This is one sheet of the wound core in a drone motor whose magnets turn round the outside. We need enough for 800 stacks a year, each 23.1 mm high.

All sizes are about the rotor axis.
- Inside: a round seat of 117 mm diameter, to which the stack is bonded. A 3 mm key pin is centred on the seat's edge, in line with a tooth.
- Outside: 42 magnets whose inner faces lie on 157.2 mm diameter. The running gap is to be 0.6 mm.
- Winding: 36 coils, one to a tooth, each of seven turns of a wire bundle 2.6 mm across, laid in from outside. Slot walls get 0.25 mm of insulation.
- Torque: 46.4 N m at peak, for the whole stack.
- The field alternates at up to 830 Hz.

At 52,800 sheets a year a progressive die pays, so the sheet is stamped from 0.35 mm M270-35A electrical steel. Sheet of 0.2 mm would lose less at 830 Hz, but a stack would take 116 sheets where 0.35 mm takes 66.

The outside is 156 mm, which leaves the 0.6 mm gap. The bore is 117.06 mm, a slip fit with room for the bond, and a 3.06 mm notch under one tooth takes the key.

The slot mouth follows from the wire: 3.2 mm less two coats of 0.25 leaves 2.7 mm for a 2.6 mm bundle. Teeth are 5 mm wide with parallel sides, so the turns lie evenly. At the tip they spread into shoes that collect the magnets' flux. The ring behind the slots is 3 mm wide.

Peak torque is 46.4 / 0.078 = 595 N at the rim, or 17 N for each tooth of the whole stack, so magnetism and winding room set the shape and not strength.

The model, in build123d:

```python
"""Lamination."""

from math import cos, radians, sin, sqrt
from build123d import *

SEAT_D = 117
KEY_D = 3
STATOR_D, STATOR_PLAY, TEETH = 156, 0.06, 36
SHEET_T = 0.35
TOOTH_W, YOKE_R, SHOE_X, SLOT_MOUTH = 5, 61.5, 76, 3.2


def polar(r, angle):
    return r * cos(radians(angle)), r * sin(radians(angle))


def slot_corners():
    """One slot of the lamination, between the tooth on +x and the next, from its mouth round to its mouth."""
    half, flank = 180 / TEETH, TOOTH_W / 2
    across = Vector(*polar(1, half + 90))
    mouth = [Vector(*polar(r, half)) - across * SLOT_MOUTH / 2 for r in (STATOR_D / 2 + 0.6, STATOR_D / 2 - 1.1)]
    side = [*mouth, Vector(SHOE_X, flank + 2), Vector(SHOE_X, flank), Vector(sqrt(YOKE_R ** 2 - flank ** 2), flank)]
    return [(p.X, p.Y) for p in side + [p - across * 2 * p.dot(across) for p in side[::-1]]]


with BuildPart() as sheet:
    with BuildSketch():
        Circle(STATOR_D / 2)
        Circle((SEAT_D + STATOR_PLAY) / 2, mode=Mode.SUBTRACT)
        with PolarLocations(0, TEETH):
            Polygon(*slot_corners()[::-1], align=None, mode=Mode.SUBTRACT)
        with Locations((0, SEAT_D / 2)):
            Circle((KEY_D + STATOR_PLAY) / 2, mode=Mode.SUBTRACT)
    extrude(amount=SHEET_T)

result = sheet.part
```
